At each end of a demolition robot, two upright plates face each other, 62 mm apart, and carry a pair of swinging legs. Yours is the plate nearer the chassis. Positions are (sideways from the middle, height above the floor).

- Leg hinges: steel tubes of 52 outside diameter through both plates, at (±140, 317).
- Leg cylinders: 25 mm pins through both plates, at (±115, 418). Each cylinder pushes with up to 35.3 kN, shared by the two plates, and its base is driven up and inward.
- A rectangular steel duct, 140 x 80 with 12 mm corners, centred at (0, 325), passes through the plate and joins it to the chassis. Hoses and cooling air run inside it.
- A web inside each leg sweeps past the hinge and comes within 80 mm of its centre.
- A guard over each cylinder swings with it. With the leg folded right up, the guard's edge crosses over the plate at (±50, 409).

The pins must line up through both plates. We build 60 machines a year with two such ends each, so 120 plates. They work in rubble and wet dust.

Everything that this plate holds passes square through it, so a flat laser-cut plate does the job. I take 8 mm S355.

Each plate gets half the cylinder's push, 17.7 kN. On the 25 mm pin that is 17,700 / (25 x 8) = 88 MPa of bearing pressure. Round the pin the ear has a 27 mm radius, which leaves 14.5 mm of steel on each side of the hole: 17,700 / (2 x 14.5 x 8) = 76 MPa.

The hinge tubes sit in lobes of 45 mm radius, well inside the 80 mm that the leg's web leaves free. Their holes are 52.2 mm, and the duct's window is 140.2 x 80.2, so the parts slip in and are welded all round.

Welding pulls the two plates out of line. The pin holes are therefore bored through both of them afterwards, in one setting, and reamed to 25 mm. Holes cut at 25 mm from the start would leave nothing to bore, so the laser cuts them at 23 mm. That leaves 1 mm a side, to clean up a hole that the welds have pulled off the common line. I ask the designer of the outer plate for the same 23 mm holes. Between the ears the top edge dips to height 392. That is 17 mm under the guards' edges with the legs folded up, and leaves 27 mm of plate over the duct.

CAD program (OpenSCAD, mm):

```openscad
// Inner cross plate.

$fn = 96;

WELD_PLAY = 0.2;
LEG_PIVOT = [140, 317];
LEG_RAM_BASE = [115, 418];
CROSS_T = 8;
CROSS_VALLEY = 392;
DUCT = [140, 80];
DUCT_R = 12;
DUCT_Z = 325;
PIN = 25;
BORE_STOCK = 2;  // the pin holes are cut so much smaller, and bored and reamed to PIN through both plates after welding
BOSS_D = 52;
SIDES = [1, -1];
VALLEY_X = 72;
VALLEY_R = 12;

LEG_PIVOTS = [for (s = SIDES) [s * LEG_PIVOT[0], LEG_PIVOT[1]]];
LEG_RAM_BASES = [for (s = SIDES) [s * LEG_RAM_BASE[0], LEG_RAM_BASE[1]]];

module lobe(centre, r) {
    translate(centre) circle(r);
}

module centred(width, height, r, at = [0, 0]) {
    translate(at) offset(r = r) square([width - 2 * r, height - 2 * r], center = true);
}

module drill(d, points) {
    for (p = points) translate(p) circle(d = d);
}

module duct_section(inset = 0) {
    centred(DUCT[0] - 2 * inset, DUCT[1] - 2 * inset, DUCT_R - inset, [0, DUCT_Z]);
}

// The valley floor and the two arms that rise beside it, with the valley's corners rounded.
module plate_outline() {
    offset(r = -VALLEY_R) offset(delta = VALLEY_R) union() {
        hull() {
            for (p = LEG_PIVOTS) lobe(p, 45);
            polygon([[-VALLEY_X, CROSS_VALLEY], [0, DUCT_Z], [VALLEY_X, CROSS_VALLEY]]);
        }
        for (k = [0, 1]) hull() {
            lobe(LEG_PIVOTS[k], 45);
            lobe(LEG_RAM_BASES[k], 27);
            polygon([[SIDES[k] * VALLEY_X, CROSS_VALLEY], LEG_PIVOTS[k], LEG_RAM_BASES[k]]);
        }
    }
}

linear_extrude(CROSS_T) difference() {
    plate_outline();
    drill(BOSS_D + WELD_PLAY, LEG_PIVOTS);
    drill(PIN - BORE_STOCK, LEG_RAM_BASES);
    duct_section(-WELD_PLAY / 2);
}
```
